Fixed body of a flooded underwater thruster. Datum: duct axis, z from mid-length, mount toward −y.
- Two bearings, 110 × 13: inner faces at z ±22, 0.1 free inward, 6 standing out of each end. Shoulders under 105 across.
- The upper shoulder is a loose ring, 109.8 across, 1.2 thick, fitted after the stator.
- Stator: 107.8 across, z ±11.03 (106 across below), enters from above. Its locating lug, 12.8 wide, z 11.03 to 12.03, reaches y −57.8; the cable's three splices, 3 across and 4 high, stand on it.
- Resin fills the space round the stator and must stay tight.
- Three 2.2 mm cable cores rise behind the stator from y −60, z 0.
- End rings: 120 across; ten M2 screws on 116, first at +x, 3 deep.
- Mount: radius 60; M2.5 screws at x ±9, z ±17 (tips y −55.4) and x ±17.25, z 0 (tips y −53.7).
- Cable sleeve: 17.94 across, seated at y −57.5, where a 14 × 1.5 O-ring seals it on the same face.
- 350 N along the duct; seawater; 300 a year.

The stator enters from above, so the bore steps open that way: 106.4 mm below the core, 108 round it and 110.03 at the upper bearing. The core lands on a 0.7 mm ledge. Only the lower bearing gets a solid shoulder, 104.8 mm across.

Seawater and small lots suit 6061-T6, turned from tube, then milled, drilled, tapped and anodised. The seats leave room for the coat.

The wall round the core is 6 mm. The M2.5 holes at z 17 come nearest to the bore, and still stop about 0.6 mm short.

A groove 110 mm across above the stator and another below it key the resin; as it shrinks, it draws tight on the grooves' inner flanks. A bay 13.4 mm wide gives the lug 0.3 mm a side and so sets the stator's angle. Below it a shallower channel leaves 2.6 mm behind the core, enough for the cable's cores to lie in while the stator slides past.

The part in FreeCAD (millimetres):

```python
"""Housing."""

from math import radians, tan
import FreeCAD as App
import Part
from FreeCAD import Vector

DUCT_D = 120
HOUSING_L = 58
SEAM_BREAK = 0.2
LEAD_IN = 0.4
RING_SCREWS = 10
RING_PCD = 116
M2, M2_PITCH = 2, 0.4
RING_TAP_L, RING_DRILL_L = 4, 5.2
BEARING_OD = 110
SEAT_D = BEARING_OD + 0.03  # 110 H7 once anodised
ABUTMENT_D = 104.8  # all four shoulders of the outer rings; the catalogue allows 105
BEARING_Z = 22  # inner faces from mid-length
END_PLAY = 0.2
STOP_T = 1.2
SEAT_Z = BEARING_Z - END_PLAY / 2
STOP_Z = SEAT_Z - STOP_T
SHEETS, SHEET_T = 63, 0.35
STACK_L = SHEETS * SHEET_T
CORE_SEAT_D, LEDGE_D = 108, 106.4  # a 6 mm wall keeps the saddle's tapped holes blind
CORE_ID = 93.4
KEY_D, KEY_Z, KEY_W, BAY_KEY = 110, 18.9, 0.9, 0.6  # a groove at each end: as the resin shrinks it draws tight on their inner flanks
BAY_W, BAY_CORNER, BAY_Y, BAY_Z = 13.4, 3, 58.1, 10  # open to the upper face; it takes the three splices and clocks the stator
CHANNEL_Y, CHANNEL_Z = 56.5, 0  # the bay runs on, shallower, to the lead hole, so that the stator slides past the cable's cores
M25, M25_PITCH = 2.5, 0.45
CROWN_SCREW_X, CROWN_SCREW_Z, CROWN_SEAT_Y = 9, 17, 63.4
FLANK_SCREW_X, FLANK_SEAT_Y = 17.25, 59.7
CROWN_SCREW_L, FLANK_SCREW_L = 8, 6
SADDLE_TAP_PAST, SADDLE_DRILL_PAST = 0.7, 1.4  # beyond the screw's tip
DRILL_POINT = 140
GLAND_D = 18
GLAND_FLOOR_Y = 57.5
LEAD_HOLE_D = 12
CROWN_SCREWS = [(s * CROWN_SCREW_X, t * CROWN_SCREW_Z, CROWN_SEAT_Y, CROWN_SCREW_L) for s in (1, -1) for t in (1, -1)]
FLANK_SCREWS = [(s * FLANK_SCREW_X, 0, FLANK_SEAT_Y, FLANK_SCREW_L) for s in (1, -1)]


def side(y):
    """The plane square to the saddle's axis, y from the duct's axis."""
    return App.Placement(Vector(0, -y, 0), App.Rotation(Vector(1, 0, 0), 90))


def revolved(points):
    """A closed (radius, z) outline, revolved about the duct's axis."""
    corners = [Vector(x, 0, z) for x, z in points]
    outline = Part.Face(Part.makePolygon(corners + corners[:1]))
    return outline.revolve(Vector(0, 0, 0), Vector(0, 0, 1), 360)


def blind_hole(d, tapped, core, drilled, angle=DRILL_POINT):
    """A tapped hole down from z = 0: the thread, the tap drill below it and the drill's point."""
    point = core / 2 * tan(radians(90 - angle / 2))
    return revolved([(0, 0), (d / 2, 0), (d / 2, -tapped), (core / 2, -tapped), (core / 2, -drilled), (0, -drilled - point)])


def bay(floor_y, z, height, grow=0):
    """A recess in the housing's bore, behind the saddle."""
    width = BAY_W + 2 * grow
    block = Part.makeBox(width, 3 * BAY_CORNER, height, Vector(-width / 2, -floor_y - grow, z))
    upright = [e for e in block.Edges if e.BoundBox.ZLength > height / 2]
    return block.makeFillet(BAY_CORNER, upright)


def recesses(top):
    """The bay, the channel below it and both key grooves."""
    room = [
        bay(CHANNEL_Y, CHANNEL_Z, BAY_Z - CHANNEL_Z),
        bay(BAY_Y, KEY_Z, KEY_W, BAY_KEY),
    ]
    for z in (KEY_Z, -KEY_Z - KEY_W):
        room.append(Part.makeCylinder(KEY_D / 2, KEY_W, Vector(0, 0, z)))
    return bay(BAY_Y, BAY_Z, top - BAY_Z).multiFuse(room).removeSplitter()


def stator_seat():
    """The housing's bore from the stop ring's step down to the lower shoulder."""
    core, ledge, key = CORE_SEAT_D / 2, LEDGE_D / 2, -KEY_Z - KEY_W
    return [(core + SEAM_BREAK, STOP_Z), (core, STOP_Z - 2 * SEAM_BREAK), (core, -STACK_L / 2), (ledge, -STACK_L / 2), (ledge, key), (ABUTMENT_D / 2, key)]


r, seat, end = DUCT_D / 2, SEAT_D / 2, HOUSING_L / 2
housing = revolved([
    (r, end - SEAM_BREAK), (r - SEAM_BREAK, end), (seat + LEAD_IN, end), (seat, end - LEAD_IN), (seat, STOP_Z), *stator_seat(),
    (ABUTMENT_D / 2, -SEAT_Z), (seat, -SEAT_Z), (seat, LEAD_IN - end), (seat + LEAD_IN, -end), (r - SEAM_BREAK, -end), (r, SEAM_BREAK - end)])

holes = []
ring_tap = blind_hole(M2, RING_TAP_L, M2 - M2_PITCH, RING_DRILL_L)
upper = App.Placement(Vector(0, 0, end), App.Rotation())
lower = App.Placement(Vector(0, 0, -end), App.Rotation(Vector(1, 0, 0), 180))
for face in (upper, lower):
    for i in range(RING_SCREWS):
        turn = App.Rotation(Vector(0, 0, 1), i * 360 / RING_SCREWS)
        spot = App.Placement(turn.multVec(Vector(RING_PCD / 2, 0, 0)), turn)
        holes.append(ring_tap.transformed((face * spot).toMatrix()))
for x, z, seat_y, length in CROWN_SCREWS + FLANK_SCREWS:
    hole = blind_hole(M25, length + SADDLE_TAP_PAST, M25 - M25_PITCH, length + SADDLE_DRILL_PAST, 180)
    spot = side(seat_y) * App.Placement(Vector(x, z, 0), App.Rotation())
    holes.append(hole.transformed(spot.toMatrix()))
housing = housing.cut(holes)

housing = housing.cut(recesses(end))
gland_floor = Vector(0, -GLAND_FLOOR_Y, 0)
housing = housing.cut(Part.makeCylinder(GLAND_D / 2, r - GLAND_FLOOR_Y + 1, gland_floor, Vector(0, -1, 0)))
housing = housing.cut(Part.makeCylinder(LEAD_HOLE_D / 2, GLAND_FLOOR_Y - CORE_ID / 2, gland_floor, Vector(0, 1, 0)))

result = housing.removeSplitter()
Part.show(result)
```
